Rear end of a servo motor: it supports the rotor, houses the encoder and carries the connector. z runs rearward from its joint with the motor body; y is up.

- Body: 48 mm bore, sealed; M3 tie screws at x = ±13.3, y = ±23.8, reaching z = 4.5; 2.5 mm dowel at x = -23.7, y = -13.6.
- Bearing, 26 outside, z = -10 to -2, free to slide; a 2 mm wave spring behind it.
- Encoder, 35 across, z = 7.8 to 26.8; its tether screws down at z = 7.5, x = ±20.1, with M2.5.
- Connector, 28 square, on a flat at y = 27.5, centred at z = 24.5: M2.5 holes 22.6 apart, 20 mm O-ring.
- Cover at z = 40: spigot 48 x 3.3; M2 screws at radius 20.6, at 30, 150 and 270 degrees.
- Leads pass forward at y = 18.8 through a 12 x 3.6 grommet; an M3 earth screw is needed.
- 3,000 a year.

A deep room, a bearing boss, a flat pedestal and several lugs in one piece suit die casting in A380. Milling them from solid would take far longer at 3,000 a year.

The die parts behind a 6 mm collar that repeats the motor's ribbed outline. Outer walls lean by 0.7 degrees along the long round part, the encoder's room by 1.5. About 2.8 mm of wall stays round the cover's mouth.

A 4 mm wall carries the bearing boss, 11 mm long. Its seat is bored to 26.01 mm, so the outer ring slides under the spring. The same boss has a lug for the earth screw. Two bosses rise to z = 7.5 for the tether, and three lugs hold the cover's threads.

The pedestal is 34 mm wide, with a 16 mm hole for the leads. Its screw holes are blind, because they lie outside the connector's O-ring. Both ends are turned, the flat is milled and the holes are drilled.

CAD program (build123d, mm):

```python
"""Rear shield. The die parts behind the ribbed collar."""

from math import cos, dist, hypot, radians, sin, tan
from build123d import *

SLIP = 0.03
K5 = 0.01
LEAD, EDGE = 0.5, 0.3  # lead-in chamfer, broken edge
PITCH = {2: 0.4, 2.5: 0.45, 3: 0.5, 4: 0.7, 5: 0.8, 8: 1.25}
TAP_DRILL = {2: 1.6, 2.5: 2.05, 3: 2.5, 4: 3.3, 5: 4.2, 8: 6.8}
DRILL_POINT = 140
DOWEL_PLAY = 0.1
DOWEL_HOLE_L = 3.5
CORD_DEPTH = 0.8
CORD_GROOVE = 1.4
TAIL_BEARING = (10, 26, 8)
OUTER_DRAFT, LONG_DRAFT, INNER_DRAFT, CORE_DRAFT = 1.5, 0.7, 3, 1.5  # die casting, by the depth of each wall
CAST_R = 0.8
STATOR_D = 48
SHIELD_SPIGOT = 5
SPIGOT_BORE = 43
TIE = 3
TIE_X = 13.3
TIE_Y = 23.8
TIE_THREAD = 5.5
MOTOR_DOWEL, MOTOR_DOWEL_D = (-23.7, -13.6), 2.5  # clocks the shield, in the root of a side rib
MOTOR_DOWEL_HOLE = MOTOR_DOWEL_D + DOWEL_PLAY
CORD_BOTTOM = STATOR_D - 2 * CORD_DEPTH
FRAME_SIDE, FRAME_ROUND, TOP_W, RIBS_H, FRAME_FILLET = 55, 54, 35, 34, 0.8
FLUTE_FROM, FLUTE_TO, FLUTE_DEPTH, FLUTE_SLOPE = 3.5, 12, 2.4, 1.5
REAR_L = 40
REAR_ROUND = 54.5
REAR_COLLAR = 6
REAR_FOOT = 9
PEDESTAL_W = 34
RIB_RUN_OUT, RIB_CREST = 5, 66  # the side ribs slope down into the round housing
WALL_T = 4
ROOM_D = 47.2
MOUTH_L = 3.4
TAIL_BOSS = 32.5
TAIL_BOSS_L = 11
TAIL_HOLE = 16
WINDOW_Y, LEAD_WINDOW = 18.8, (12, 3.6)  # the leads' way to the stator
EARTH_R = 19
EARTH_ANGLE = 140
EARTH_BOSS = 7
EARTH_SCREW = 3
EARTH_THREAD = 6.5
REAR_SPIGOT = [(STATOR_D - SLIP, -SHIELD_SPIGOT, LEAD), (STATOR_D - SLIP, 0)]
REAR_INSIDE = [(TAIL_BEARING[1] + K5, -TAIL_BOSS_L, LEAD), (TAIL_BEARING[1] + K5, 0), (TAIL_HOLE, 0), (TAIL_HOLE, WALL_T)]
REAR_MOUTH = [(STATOR_D, REAR_L - MOUTH_L), (STATOR_D, REAR_L, EDGE)]
REAR_GROOVE = (CORD_BOTTOM, -1.6 - CORD_GROOVE, CORD_GROOVE)
COVER_SCREW = 2
COVER_SCREW_R = 20.6
COVER_ANGLE = 30
COVER_THREAD = 5
COVER_BOSS = 4
TETHER_Z = 7.5
WING_R = 20.1
TETHER_SCREW = 2.5
TETHER_BOSS = 5.5
CONNECTOR_Z = 24.5
BASE_PITCH = 22.6
LEAD_HOLE = 16
BASE_SCREW = 2.5
BASE_THREAD = 4.2


def polar(radius, angle):
    return radius * cos(radians(angle)), radius * sin(radians(angle))


def circle_of(radius, count, start=0):
    return [polar(radius, start + 360 * k / count) for k in range(count)]


def square_of(x, y):
    return [(x, y), (-x, y), (-x, -y), (x, -y)]


def on_face(z, points):
    return Locations(*[(x, y, z) for x, y in points])


def corners(profile):
    """The (radius, z) points of a closed turned profile, with its chamfers drawn out."""
    plain, points = [(p[0] / 2, p[1]) for p in profile], []
    for k, (r, z) in enumerate(plain):
        if len(profile[k]) == 2:
            points.append((r, z))
            continue
        for other in plain[k - 1], plain[(k + 1) % len(plain)]:
            share = profile[k][2] / dist(other, (r, z))
            points.append((r + (other[0] - r) * share, z + (other[1] - z) * share))
    return points


def section(outside, inside=None):
    """Half of a turned piece's section, from its outer and inner profiles, both listed from front to rear."""
    inside = inside or [(0, outside[0][1]), (0, outside[-1][1])]
    return Plane.XZ * Face(Wire.make_polygon(corners(outside + inside[::-1])))


def open_profile(profile, way):
    """The (radius, z) points of an outer (way = -1) or inner (way = 1) profile, with the chamfers at its ends."""
    return corners([(profile[0][0] + 4 * way, profile[0][1]), *profile, (profile[-1][0] + 4 * way, profile[-1][1])])[1:-1]


def bore(inside):
    """Half of the section of the room that an inner profile leaves."""
    points = open_profile(inside, 1)
    return Plane.XZ * Face(Wire.make_polygon([(0, points[0][1]), *points, (0, points[-1][1])]))


def groove(bottom, z, width, depth=1):
    """The section of a groove: outward from its bottom, or inward with a negative depth."""
    return section([(bottom + 2 * depth, z), (bottom + 2 * depth, z + width)], [(bottom, z), (bottom, z + width)])


def drilled(d, depth, length=0, major=0):
    """The section of a blind hole from z = 0 downward, with its drill point; the first length of it at a thread's major diameter."""
    mouth = [(major, 0), (major, -length), (d, -length)] if major else [(d, 0)]
    return section([(0, 0), *mouth, (d, -depth)], [(0, -depth - d / 2 / tan(radians(DRILL_POINT / 2)))])


def drill_depth(size, thread):
    return thread + 2 * PITCH[size]


def blind_hole(d, depth, length=0, major=0):
    with BuildPart(mode=Mode.PRIVATE) as hole:
        revolve(drilled(d, depth, length, major), Axis.Z)
    return hole.part


def tapped_hole(size, thread):
    return blind_hole(TAP_DRILL[size], drill_depth(size, thread), thread, size)


FROM_FRONT = (180, 0, 0)  # turns a hole to enter a face that looks forward


def ribbed_outline():
    """The motor's body: a round with a flat block above and below, and three ribs a side."""
    out, floor = FRAME_SIDE / 2, FRAME_SIDE / 2 - FLUTE_DEPTH
    flute = [(out, FLUTE_FROM), (floor, FLUTE_FROM + FLUTE_SLOPE), (floor, FLUTE_TO - FLUTE_SLOPE), (out, FLUTE_TO)]
    with BuildSketch(mode=Mode.PRIVATE) as outline:
        Circle(FRAME_ROUND / 2)
        Rectangle(TOP_W, FRAME_SIDE)
        Rectangle(FRAME_SIDE, RIBS_H)
        for across, up in square_of(1, 1):
            add(Face(Wire.make_polygon([(x * across, y * up) for x, y in flute])), mode=Mode.SUBTRACT)
        fillet(outline.vertices(), FRAME_FILLET)
    return outline.sketch


def rim(part, z):
    """The outer edges of the widest flat face at a height."""
    return max((f for f in part.faces().filter_by(Plane.XY) if abs(f.center().Z - z) < 0.001), key=lambda f: f.bounding_box().size.X).outer_wire().edges()


TIE_SCREWS = square_of(TIE_X, TIE_Y)
COVER_SCREWS = circle_of(COVER_SCREW_R, 3, COVER_ANGLE)
WING_SCREWS = circle_of(WING_R, 2)
BASE_SCREWS = square_of(BASE_PITCH / 2, BASE_PITCH / 2)
EARTH_POINT = polar(EARTH_R, EARTH_ANGLE)
PEDESTAL = Plane((0, FRAME_SIDE / 2, CONNECTOR_Z), z_dir=(0, 1, 0))


def slope(height, draft):
    return height * tan(radians(draft))


def drafted(outline, start, end, angle, radius=0):
    """An outline drawn from one height to another, its walls leaning in by the draft (out, if that is negative), and its end rounded."""
    with BuildPart(mode=Mode.PRIVATE) as prism:
        extrude(Plane.XY.offset(start) * outline, end - start, dir=(0, 0, 1))
        draft(prism.faces().filter_by(Plane.XY, reverse=True), Plane((0, 0, start), z_dir=(0, 0, end - start)), angle)
        if radius:
            fillet(rim(prism, end), radius)
    return prism.part


def pedestal_outline(top):
    """The encoder's round housing, with the pedestal of the connector on it."""
    with BuildSketch(mode=Mode.PRIVATE) as outline:
        Circle(REAR_ROUND / 2)
        Rectangle(PEDESTAL_W, top, align=(Align.CENTER, Align.MIN))
        fillet(outline.vertices().filter_by(lambda v: v.Y > 1), 1.2)
    return outline.sketch


def room_outline():
    """The encoder's room at the foot of the cover's spigot, with three lugs for the cover's screws."""
    with BuildSketch(mode=Mode.PRIVATE) as outline:
        Circle(ROOM_D / 2)
        with PolarLocations(COVER_SCREW_R + COVER_BOSS / 2, len(COVER_SCREWS), COVER_ANGLE):
            SlotCenterToCenter(COVER_BOSS, COVER_BOSS, mode=Mode.SUBTRACT)
        fillet(outline.vertices().filter_by(lambda v: abs(hypot(v.X, v.Y) - ROOM_D / 2) < 0.001 and abs(v.Y) > 1), 1.6)
    return outline.sketch


def tail_boss_outline():
    """The rear bearing's boss, with the lug for the earth screw."""
    with BuildSketch(mode=Mode.PRIVATE) as outline:
        Circle(TAIL_BOSS / 2)
        with Locations(polar(EARTH_R - EARTH_BOSS / 2, EARTH_ANGLE)):
            SlotCenterToCenter(EARTH_BOSS, EARTH_BOSS, rotation=EARTH_ANGLE)
    return outline.sketch


def foot_outline():
    """Closes the lower tie screws' holes, whose drilled ends run 1 mm past the collar."""
    with BuildSketch(mode=Mode.PRIVATE) as outline:
        with Locations((0, -TIE_Y)):
            RectangleRounded(PEDESTAL_W, FRAME_SIDE - 2 * TIE_Y - 0.2, 1.5)
    return outline.sketch


def rib_ends():
    """The side ribs, carried on past the collar and sloped down into the round housing."""
    end = REAR_COLLAR + RIB_RUN_OUT
    with BuildSketch(mode=Mode.PRIVATE) as outline:
        add(ribbed_outline())
        Rectangle(TOP_W + 8, 2 * FRAME_SIDE, mode=Mode.SUBTRACT)
    with BuildPart(mode=Mode.PRIVATE) as ribs:
        for side in outline.faces():
            add(drafted(side, REAR_COLLAR, end, OUTER_DRAFT))
        revolve(section([(RIB_CREST, REAR_COLLAR), (FRAME_ROUND - 1, end)]), Axis.Z, mode=Mode.INTERSECT)
    return ribs.part


def tether_boss_outline():
    with BuildSketch(mode=Mode.PRIVATE) as outline:
        with Locations((WING_R + 1.6, 0)):
            SlotCenterToCenter(3.2, TETHER_BOSS)
    return outline.sketch


def window_outline():
    with BuildSketch(mode=Mode.PRIVATE) as outline:
        with Locations((0, WINDOW_Y)):
            SlotOverall(*LEAD_WINDOW)
    return outline.sketch


with BuildPart() as shield:
    add(drafted(pedestal_outline(FRAME_SIDE / 2 + 1), REAR_COLLAR, REAR_L, LONG_DRAFT))
    add(drafted(ribbed_outline(), REAR_COLLAR, 0, OUTER_DRAFT))
    add(drafted(foot_outline(), REAR_COLLAR, REAR_FOOT, OUTER_DRAFT))
    add(rib_ends())
    add(drafted(room_outline(), REAR_L - MOUTH_L, WALL_T, CORE_DRAFT, CAST_R), mode=Mode.SUBTRACT)
    boss = drafted(tether_boss_outline(), WALL_T, TETHER_Z, INNER_DRAFT)
    with PolarLocations(0, len(WING_SCREWS)):
        add(boss)
    add(drafted(tail_boss_outline(), 0, -TAIL_BOSS_L, INNER_DRAFT))
    add(drafted(window_outline(), 0, WALL_T, -INNER_DRAFT), mode=Mode.SUBTRACT)
    revolve(section(REAR_SPIGOT, [(SPIGOT_BORE + 2 * slope(SHIELD_SPIGOT, INNER_DRAFT), -SHIELD_SPIGOT), (SPIGOT_BORE, 0)]), Axis.Z)
    revolve(groove(*REAR_GROOVE), Axis.Z, mode=Mode.SUBTRACT)
    revolve(bore(REAR_INSIDE), Axis.Z, mode=Mode.SUBTRACT)
    revolve(bore(REAR_MOUTH), Axis.Z, mode=Mode.SUBTRACT)
    split(bisect_by=Plane.ZX.offset(FRAME_SIDE / 2), keep=Keep.BOTTOM)
    with Locations(PEDESTAL):
        Hole(LEAD_HOLE / 2, 7)
        with Locations(*BASE_SCREWS):
            add(tapped_hole(BASE_SCREW, BASE_THREAD), mode=Mode.SUBTRACT)
    with on_face(0, TIE_SCREWS), Locations(Rotation(FROM_FRONT)):
        add(tapped_hole(TIE, TIE_THREAD), mode=Mode.SUBTRACT)
    with on_face(0, [MOTOR_DOWEL]), Locations(Rotation(FROM_FRONT)):
        add(blind_hole(MOTOR_DOWEL_HOLE, DOWEL_HOLE_L), mode=Mode.SUBTRACT)
    with on_face(-TAIL_BOSS_L, [EARTH_POINT]), Locations(Rotation(FROM_FRONT)):
        add(tapped_hole(EARTH_SCREW, EARTH_THREAD), mode=Mode.SUBTRACT)
    with on_face(TETHER_Z, WING_SCREWS):
        Hole(TETHER_SCREW / 2, TETHER_Z + 0.1)
    with on_face(REAR_L - MOUTH_L, COVER_SCREWS):
        add(tapped_hole(COVER_SCREW, COVER_THREAD), mode=Mode.SUBTRACT)

result = shield.part
```
